At each end of an air cylinder's stroke the piston needs a soft landing. Heights are from the cover's inner face.

- Cover: a round nose, 15 mm in diameter and 1.5 mm high, its top 0.4 mm widened to 15.6 mm. The bumper must hold on to it without glue.
- Piston: flat face, coming to rest 3 mm above the cover; it must never strike the nose.
- Cylinder bore: 32 mm, opened to 33.2 mm round the front bumper. Air enters through a 3 mm hole in its wall, up to 2.8 mm above the cover, and must reach the piston at rest.
- Landing: 17 kg at 200 mm/s, plus 858 N of thrust and weight.
- Greased air, -20 to 70 °C.
- 6,000 a year, with little spent on tooling.

A plain flat ring can be die-cut from 3 mm sheet, so no mould is needed. Nitrile withstands the grease, and 80 Shore A is stiff enough for the landing.

The 14.5 mm hole is stretched over the 15 mm nose, and the nose's lip bites into it. The outside is 26 mm, which leaves a ring of air 3 mm wide in the 32 mm bore and gives the rubber somewhere to bulge.

The face on the nose is π/4 × (26² − 15²) = 354 mm². Rubber stiffens as it is squeezed: with a compression modulus of 13 MPa, the ring pressed to a fraction λ of its height has absorbed 13 × 354 × 3 / 6 × (λ² + 2/λ − 3) N mm. After 1.1 mm, λ is 1.9 / 3 = 0.633 and the ring has absorbed 1.29 J. The landing brings 0.34 J and 858 N × 1.1 mm, together 1.28 J, so it ends there, inside the 1.5 mm above the nose.

Rubber also keeps its volume. At 1.9 mm high the ring's π/4 × (26² − 14.5²) × 3 = 1,097 mm³ swells to about 31 mm, clear of the wall. It would fill the 32 mm bore round the nose, π/4 × (32² − 15²) = 628 mm², after 1.25 mm and the landing would end hard, so only 0.15 mm is in hand. Landing tests must confirm this.

The part in OpenSCAD (millimetres):

```openscad
// Inner bumper.

$fn = 96;

cushion_d = 26;  // the inner bumpers, 80 Shore A; they bulge into the air gallery round them
cushion_t = 3;
nose_d = 15;
cushion_grip = 0.5;
cushion_hole_d = nose_d - cushion_grip;
eps = 0.01;

// A round step or bore on the axis, from z upward.
module disc(d, z, length) {
    translate([0, 0, z])
        cylinder(d = d, h = length);
}

difference() {
    disc(cushion_d, 0, cushion_t);
    disc(cushion_hole_d, -eps, cushion_t + 2 * eps);
}
```
